On a stair stepper, each pedal turns on a 24.7 mm steel axle that leaves an upright steel column (50 mm outside diameter) and rises outward at 35 degrees, crossing the column's axis 100 mm above the floor. This part props the axle 55 mm out, measured along it from the column's axis, and there offers a face square to the axle for the pedal's 40 mm rotating flange, which thrusts inward with 640 N. The axle brings a bending moment of about 260 N m. Behind the column, a 40 mm square steel beam with 3 mm walls starts 22 mm from the column's axis, between 117.5 and 157.5 mm above the floor. One of its side walls, 17 to 20 mm to the side of that axis, butts against this part, and the other against the machine's second one. None of these joints is ever opened. We need 60,000 a year, two per machine.

A block bored for the axle would do, but it is heavy and needs machining. I fold a U from 3 mm S355 sheet in a progressive die and weld it in place. The web is 44 × 52 mm with a 25 mm hole for the axle. The two flanges run back to the column, and their ends are cut on the slant so that they stand upright against it, with 63 mm of edge to weld on each.

The outside width of 44 mm puts a flange 22 mm behind the column's axis, where the beam lands. The flange ends about 150 mm above the floor there, so the top 7 to 9 mm of the beam's wall, mostly its rounded corner, has nothing to butt on, and some 30 mm is left to weld. The flanges' middles are 41 mm apart, so 260 N m that turns the axle forward or back becomes 6.3 kN in each; over 52 × 3 mm that is 41 MPa. The pedal's load also bends the axle down, in the flanges' own plane. If all 260 N m acted that way, the two flanges, with a section modulus of 2 × 3 × 52² / 6 = 2,700 mm³, would see 96 MPa, against a yield strength of 355 MPa.

The bends have a 3 mm inside radius and leave 32 mm of the web flat. The 40 mm flange therefore rests mainly above and below the hole, which I accept at 640 N.

CAD program (CadQuery, mm):

```python
"""Axle seat.

The origin lies on the axle's axis, 55 mm out along it from the column's axis;
z points outward along the axle, and x square to it, downward.
"""

from math import cos, radians, sin
import cadquery as cq

slope = 35
axle_d = 25
seat_at, seat_w, seat_top, seat_foot = 55, 44, 30, 22
seat_edge = 16.3  # the flanges meet the column so far from its middle
sheet, bend_r = 3, 3


def channel(gap, cheek):
    """Sheet folded to a U along x, its web's outside on z = 0; cheek is the side outline in (x, z)."""
    inside = (
        cq.Workplane("XY")
        .box(100, gap, 200, centered=(True, True, False))
        .translate((0, 0, -200 - sheet))
        .edges("|X and >Z")
        .fillet(bend_r)
    )
    return (
        cq.Workplane("XZ")
        .polyline(cheek)
        .close()
        .extrude(gap / 2 + sheet, both=True)
        .edges("|X and >Z")
        .fillet(bend_r + sheet)
        .cut(inside)
    )


def seat_cheek():
    """A flange of the axle seat: its slanted edge stands upright against the column."""
    low = [(x, (seat_edge - x * sin(radians(slope))) / cos(radians(slope)) - seat_at) for x in (-seat_top, seat_foot)]
    return [(-seat_top, 0), *low, (seat_foot, 0)]


cheek = seat_cheek()
result = (
    channel(seat_w - 2 * sheet, cheek)
    .faces(">Z")
    .workplane(origin=(0, 0, 0))
    .hole(axle_d)
)
```
